- A sprung pin that clamps an aircraft's folding arm open. Datum: the face its brass barrel screws against; z outward.
- Barrel bore: 6.5 mm from z -9 to 2, 5.8 mm to z 9.5, 4 mm to z 11.
- Arm tongue: 9 mm thick, near face at z -9.7. One side of its hole leans 8° and lies 2.25 mm from the pin's axis at z -15. Tolerances shift the seated pin by 0.8 mm either way.
- A 6 mm pull must free the tongue and then stop.
- Spring: 4.3 mm inside, seated at z 9.5, 13.5 mm long when home.
- Knob: roof 1.5 mm thick with a 3.1 mm hole, pressing at z 14 when home. It needs 3 mm of float under a clip for a 2.3 mm groove.
- Loads: 245 N along the pin, 560 N across it. It must not work loose.
- Outdoors, greased. 360 a year.

A line contact at 560 N would dent soft steel, so the pin is 420 stainless, turned, tempered to 34 HRC and ground on taper, guide and stem.

The taper is 8° a side over 7 mm, from 6.46 down to about 4.5 mm, to lie along the tongue's leaning hole. A wedge of that angle holds itself when friction exceeds tan 4° = 0.07; greased metal gives about 0.12.

The 6.46 mm guide ends at z -4. There it seats the spring, and after a 6 mm pull it meets the step in the barrel, with the nose at z -9, clear of the tongue. The 3.96 mm stem runs in the barrel's outer bore.

At z 14 the stem drops to 3 mm. The knob presses on that shoulder with 245 N over 4.8 mm², or 51 MPa. The clip groove starts at z 18.5, which leaves the roof its 3 mm of float.

CAD program (OpenSCAD, mm):

```openscad
// Lock pin. Greased. Its taper draws the open arm tight by its tongue, and locks itself.

$fn = 96;

PITCH = 1;             // of the barrel's thread
PIN_PLAY = 0.04;
BARREL_IN = 9;
BARREL_OUT = 11;
LATCH_NOSE = 0.5;
GUIDE_D = 4;
STEM_D = 3;
LOCK_D = 6.5;
LOCK_TAPER = 8;
LOCK_TAPER_L = 7;
LOCK_TRAVEL = 6;
LOCK_SHOULDER = -4;
// the knob's thread on the barrel, and how much further it can go as the taper wears in
LOCK_THREAD = 6;
LOCK_WEAR = 1.5;
// the knob's roof floats on the stem, between a shoulder and a clip, so that the pin clicks in with the knob off its thread
LOCK_ROOF = 1.5;
LOCK_END_PLAY = 3;
LOCK_END = 1;
CLIP = [6, 2.3, 0.6];  // DIN 6799: outside, groove, thickness

LOCK_NOSE = -BARREL_IN - LOCK_TRAVEL;
LOCK_NOSE_R = (LOCK_D - PIN_PLAY) / 2 - LOCK_TAPER_L * tan(LOCK_TAPER);
LOCK_KNOB_Z = BARREL_OUT - LOCK_THREAD;
LOCK_TAPPED = LOCK_THREAD + LOCK_WEAR;
LOCK_RECESS = LOCK_TAPPED + 1.5 * PITCH;
LOCK_PUSH = LOCK_KNOB_Z + LOCK_RECESS;  // the stem's shoulder, which the knob presses on
CLIP_Z = LOCK_PUSH + LOCK_ROOF + LOCK_END_PLAY;
CLIP_GROOVE = CLIP[2] + 0.05;
LOCK_STEM_END = CLIP_Z + CLIP_GROOVE + LOCK_END;

r = (LOCK_D - PIN_PLAY) / 2;
stem = (GUIDE_D - PIN_PLAY) / 2;
journal = STEM_D / 2;
groove = CLIP[1] / 2;

// A round solid from its [radius, z] profile.
module spun(points) {
    rotate_extrude()
        polygon(points);
}

spun([
    [0, LOCK_NOSE],
    [LOCK_NOSE_R - LATCH_NOSE, LOCK_NOSE],
    [LOCK_NOSE_R + LATCH_NOSE * tan(LOCK_TAPER), LOCK_NOSE + LATCH_NOSE],
    [r, LOCK_NOSE + LOCK_TAPER_L],
    [r, LOCK_SHOULDER],
    [stem, LOCK_SHOULDER],
    [stem, LOCK_PUSH],
    [journal, LOCK_PUSH],
    [journal, CLIP_Z],
    [groove, CLIP_Z],
    [groove, CLIP_Z + CLIP_GROOVE],
    [journal, CLIP_Z + CLIP_GROOVE],
    [journal, LOCK_STEM_END - 0.4],
    [journal - 0.4, LOCK_STEM_END],
    [0, LOCK_STEM_END]
]);
```
